The bed of a 400 mm linear axis, 615 mm long, 600 a year. Measured from its free end, centreline and underside, it carries two 15 mm rails at y ±39 on z 16 (eight M4 each, from x 37 at 75 pitch) and two end blocks on the same level, each held from below by M6 at y ±37 and ±49 (x 13 and 601) and 4 mm dowels at y ±43 (x 5 and 609). On a floor at z 10 sit sensors (M3 at x 55.5, 550.5, 577.5, y 14, −14, −14, each ±3), a splitter (M3 at 602, 13) and clips (M4 at x 96, 226, 356, 486, y 15.7, and 535.4, 3.6). End covers take M3 at y ±62.5, z 7 and 37. The machine has M6 in two rows of five, 36 apart at 100 pitch and 6 mm dowels 300 apart, all centred. M3 nuts must slide along both flanks. The carriage passes at z 44 above the sides. Payload is 863 N; a crash puts 7 kN on a block, 33 above its foot.

The section is constant over 615 mm and needs nut slots along both flanks, so I extrude it in 6063-T6 and mill only what must be true. It is a channel 135 mm wide with a 10 mm floor and 10 mm walls, 42 high, 2 mm under the carriage.

The rail seats stand at 16 mm, thick enough for M4 threads 10 deep with 3 mm of drill beyond. Inside each seat a rib rises 2.5 mm, and the rail is pushed against it; that makes the rails parallel without a gauge. A 1 mm step outside each seat lets the cutter run clear. The end blocks share the seats, so screw and rails have one height reference.

The T-slots are 3.2 mm open and 5.8 inside. The M3 end threads lie in the middle of the wall, above and below the slot. The block screws' heads sink 6.5 mm into the underside, so the base seats flat.

The model, in FreeCAD:

```python
"""Base.

The solid has x = 0 at its free end. The places in the constants count x from the end cover's outer face,
10 mm farther out; BASE_X is taken off them when the holes are made.
"""

import math
import FreeCAD as App
import Part
from FreeCAD import Vector

TAP_DRILL = {3: 2.5, 4: 3.3, 5: 4.2, 6: 5}
CLEARANCE = {3: 3.4, 4: 4.5, 5: 5.5, 6: 6.6}
COUNTERBORE = {3: 6.2, 4: 7.5, 5: 9, 6: 11}
DRILL_PAST = 3  # a tap drill goes so far past the thread
REAM_STOCK, REAM_PAST = 0.2, 1  # the drill before a reamer is so much smaller, and goes so far past it
LEAD_IN = 0.5  # chamfer at bores and spigots
WIDTH = 135
CAP_T = 10
BASE_L = 615
FREE_BLOCK_T = 20
BEARING_BLOCK_T = 22
BASE_X = CAP_T
PLATE_X = BASE_X + BASE_L
BEARING_BLOCK_X = PLATE_X - BEARING_BLOCK_T
WALL_Z = 42
WALL_T = 10
FLOOR_Z = 10
SEAT_Z = 16  # rail seats
SEAT_Y = 54  # their outer edge
RELIEF = 1  # step down beside a seat
RIB_Y, RIB_Z = 28, 18.5  # datum rib inside each rail
EDGE_R, TIP_R = 1.5, 0.5  # corners of the extrusions
TSLOT_Z = 17
TSLOT_OPEN, TSLOT_LIP = 3.2, 1.5
TSLOT_W, TSLOT_DEEP = 5.8, 4.5  # for M3 nuts
END_SCREWS = [(side * 62.5, z) for side in (-1, 1) for z in (7, 37)]
END_THREAD = 9
MOUNT_PITCH, MOUNT_ROWS, MOUNT_COUNT, MOUNT_SINK = 100, 36, 5, 4  # M6 to the machine
MOUNT_DOWEL_D, MOUNT_DOWEL_SPAN = 6, 300  # H7
RAIL_Y = 39
RAIL_W = 15
RAIL_X = 32
RAIL_END, RAIL_PITCH, RAIL_HOLES = 15, 75, 8  # drilled to order
SEAT_THREAD = 10
CARRIAGE_L = 122
BLOCK_SCREW_Y, BLOCK_SCREW_IN = (37, 49), 3  # four M6 from below, so far from a block's middle toward the carriage
BLOCK_SINK_Z = 6.5
BLOCK_DOWEL_Y, BLOCK_DOWEL_OUT = 43, 5  # so far from the middle the other way
BLOCK_DOWEL = (4, 12)
DOWEL_PRESS = 0.02
SENSOR_Y = 14
SENSOR_FORK = 6
SENSOR_L = 20
SENSOR_HOLES = [(10, side * 3) for side in (-1, 1)]
SENSOR_PLUG = (5, 7, 3.4)
FLAG_TIP = CARRIAGE_L / 2 - 2  # the flags stay behind the carriage's ends
STROKE, STROKE_MIDDLE = 400, (BASE_X + FREE_BLOCK_T + BEARING_BLOCK_X) / 2  # of the carriage's middle
LIMIT_PAST, HOME_BEFORE = 2, 5  # from the stroke's ends
FREE_LIMIT_X, MOTOR_LIMIT_X = (STROKE_MIDDLE + end * (STROKE / 2 + FLAG_TIP + LIMIT_PAST) for end in (-1, 1))
HOME_X = MOTOR_LIMIT_X - LIMIT_PAST - HOME_BEFORE
SENSORS = [(FREE_LIMIT_X, SENSOR_Y, 1), (HOME_X, -SENSOR_Y, -1), (MOTOR_LIMIT_X, -SENSOR_Y, 1)]  # beam, and the way its foot points
LEAD_Y = 25.2
HOME_LEAD_Y = 21.2
CLIP_W = 10
CLIP_SCREW = 9.5
CLIP_X, CLIP_PITCH, CLIP_COUNT = 106, 130, 4
SPLITTER = (BEARING_BLOCK_X + 9, 13)
BASE_MIDDLE = BASE_X + BASE_L / 2
RAIL_SCREWS = [(RAIL_X + RAIL_END + k * RAIL_PITCH, side * RAIL_Y) for side in (-1, 1) for k in range(RAIL_HOLES)]
BLOCKS = [(BASE_X + FREE_BLOCK_T / 2, 1), (PLATE_X - BEARING_BLOCK_T / 2, -1)]  # middle, and the way to the carriage
FOOT_SCREWS = [(BLOCK_SCREW_IN, side * y) for side in (-1, 1) for y in BLOCK_SCREW_Y]
FOOT_DOWELS = [(-BLOCK_DOWEL_OUT, side * BLOCK_DOWEL_Y) for side in (-1, 1)]
BLOCK_SCREWS, BLOCK_DOWELS = ([(middle + way * x, y) for middle, way in BLOCKS for x, y in holes] for holes in (FOOT_SCREWS, FOOT_DOWELS))
MOUNT_HOLES = [(BASE_MIDDLE + (k - (MOUNT_COUNT - 1) / 2) * MOUNT_PITCH, side * MOUNT_ROWS / 2) for side in (-1, 1) for k in range(MOUNT_COUNT)]
MOUNT_DOWELS = [(BASE_MIDDLE + side * MOUNT_DOWEL_SPAN / 2, 0) for side in (-1, 1)]
SENSOR_SCREWS = [(x + way * u, y + v) for x, y, way in SENSORS for u, v in SENSOR_HOLES]
FOOT_END = SENSOR_L - SENSOR_FORK / 2  # from a sensor's beam
PLUG_END = FOOT_END + SENSOR_PLUG[0]
HOME_BEND = (HOME_LEAD_Y + SENSOR_Y - CLIP_W) / 2  # the home sensor's lead turns round through a clip of its own
CLIPS = [*[(CLIP_X + k * CLIP_PITCH, LEAD_Y, -90) for k in range(CLIP_COUNT)], (HOME_X - PLUG_END - HOME_BEND, (HOME_LEAD_Y - SENSOR_Y) / 2, 0)]
CLIP_SCREWS = [(x + CLIP_SCREW * math.cos(math.radians(turn)), y + CLIP_SCREW * math.sin(math.radians(turn))) for x, y, turn in CLIPS]
FORWARD = Vector(1, 0, 0)  # away from the free end
BACKWARD = Vector(-1, 0, 0)
UPWARD = Vector(0, 0, 1)
DOWNWARD = Vector(0, 0, -1)


def both_sides(half):
    """The corners of a symmetric outline, from those of its +y half, counted from the bottom up."""
    return [*half, *[(-y, z, r) for y, z, r in reversed(half)]]


def facing(way, x, places):
    """Places (y, z) on the cross face at x, which looks that way."""
    return [(Vector(x, y, z), way) for y, z in places]


def level(z, places, way=UPWARD, shift=0):
    """Places (x, y) on the level face at z."""
    return [(Vector(x + shift, y, z), way) for x, y in places]


def rounded_face(corners):
    """A face across x, from its corners (y, z, radius)."""
    points = [Vector(0, y, z) for y, z, r in corners]
    rounds = []  # start, middle and end of each corner's arc
    for k, (y, z, r) in enumerate(corners):
        point = points[k]
        if not r:
            rounds.append((point, None, point))
            continue
        back = (points[k - 1] - point).normalize()
        ahead = (points[(k + 1) % len(points)] - point).normalize()
        half_angle = back.getAngle(ahead) / 2
        reach = r / math.tan(half_angle)
        middle = point + (back + ahead).normalize() * (r / math.sin(half_angle) - r)
        rounds.append((point + back * reach, middle, point + ahead * reach))
    edges = []
    for k, (start, middle, end) in enumerate(rounds):
        if middle is not None:
            edges.append(Part.Arc(start, middle, end).toShape())
        edges.append(Part.LineSegment(end, rounds[(k + 1) % len(rounds)][0]).toShape())
    return Part.Face(Part.Wire(edges))


def bore(place, way, d, deep, lead_in=0):
    """A plain hole into the face, with a lead-in if asked."""
    hole = Part.makeCylinder(d / 2, deep, place, way * -1)
    if lead_in:
        hole = hole.fuse(Part.makeCone(d / 2 + lead_in, d / 2, lead_in, place, way * -1))
    return hole


def tapped_hole(place, way, m, deep):
    """A blind thread, and its tap drill's hole beyond it."""
    thread = Part.makeCylinder(m / 2, deep, place, way * -1)
    pilot = Part.makeCylinder(TAP_DRILL[m] / 2, DRILL_PAST, place - way * deep, way * -1)
    return thread.fuse(pilot)


def reamed_hole(place, way, d, deep):
    """A blind dowel hole with its lead-in, and its drill's hole beyond it."""
    hole = bore(place, way, d, deep, LEAD_IN)
    pilot = Part.makeCylinder((round(d) - REAM_STOCK) / 2, REAM_PAST, place - way * deep, way * -1)
    return hole.fuse(pilot)


def base_section(stock=0):
    """The base's channel; the extrusion has stock on underside, rail seats and datum ribs."""
    side, inside, datum = WIDTH / 2, WIDTH / 2 - WALL_T, RAIL_Y - RAIL_W / 2
    slot = [(side, TSLOT_OPEN / 2), (side - TSLOT_LIP, TSLOT_OPEN / 2), (side - TSLOT_LIP, TSLOT_W / 2), (side - TSLOT_DEEP, TSLOT_W / 2)]
    slot = [(y, TSLOT_Z - h, TIP_R) for y, h in slot] + [(y, TSLOT_Z + h, TIP_R) for y, h in reversed(slot)]
    wall = [(side, WALL_Z, EDGE_R), (inside, WALL_Z, EDGE_R), (inside, SEAT_Z - RELIEF, EDGE_R)]
    seat = [(SEAT_Y + RELIEF, SEAT_Z - RELIEF, 0), (SEAT_Y - stock, SEAT_Z + stock, 0), (datum + stock, SEAT_Z + stock, 0), (datum + stock, RIB_Z, 0)]
    rib = [(RIB_Y, RIB_Z, TIP_R), (RIB_Y, FLOOR_Z, EDGE_R)]
    return rounded_face(both_sides([(side - RELIEF - stock, -stock, 0), (side, RELIEF, 0), *slot, *wall, *seat, *rib]))


base = base_section().extrude(Vector(BASE_L, 0, 0))

holes = []
for place, way in level(SEAT_Z, RAIL_SCREWS, shift=-BASE_X):
    holes.append(tapped_hole(place, way, 4, SEAT_THREAD))
for place, way in level(0, BLOCK_SCREWS, DOWNWARD, -BASE_X):
    holes.append(bore(place, way, CLEARANCE[6], SEAT_Z))
    holes.append(bore(place, way, COUNTERBORE[6], BLOCK_SINK_Z))
for place, way in level(SEAT_Z, BLOCK_DOWELS, shift=-BASE_X):
    holes.append(reamed_hole(place, way, BLOCK_DOWEL[0] - DOWEL_PRESS, BLOCK_DOWEL[1] / 2))
for place, way in level(FLOOR_Z, MOUNT_HOLES, shift=-BASE_X):
    holes.append(bore(place, way, CLEARANCE[6], FLOOR_Z))
    holes.append(bore(place, way, COUNTERBORE[6], MOUNT_SINK))
for place, way in level(0, MOUNT_DOWELS, DOWNWARD, -BASE_X):
    holes.append(bore(place, way, MOUNT_DOWEL_D, FLOOR_Z, LEAD_IN))
for place, way in level(FLOOR_Z, [*SENSOR_SCREWS, SPLITTER], shift=-BASE_X):
    holes.append(bore(place, way, 3, FLOOR_Z))
for place, way in level(FLOOR_Z, CLIP_SCREWS, shift=-BASE_X):
    holes.append(bore(place, way, 4, FLOOR_Z))
for place, way in facing(BACKWARD, 0, END_SCREWS) + facing(FORWARD, BASE_L, END_SCREWS):
    holes.append(tapped_hole(place, way, 3, END_THREAD))

result = base.cut(holes).removeSplitter()
Part.show(result)
```
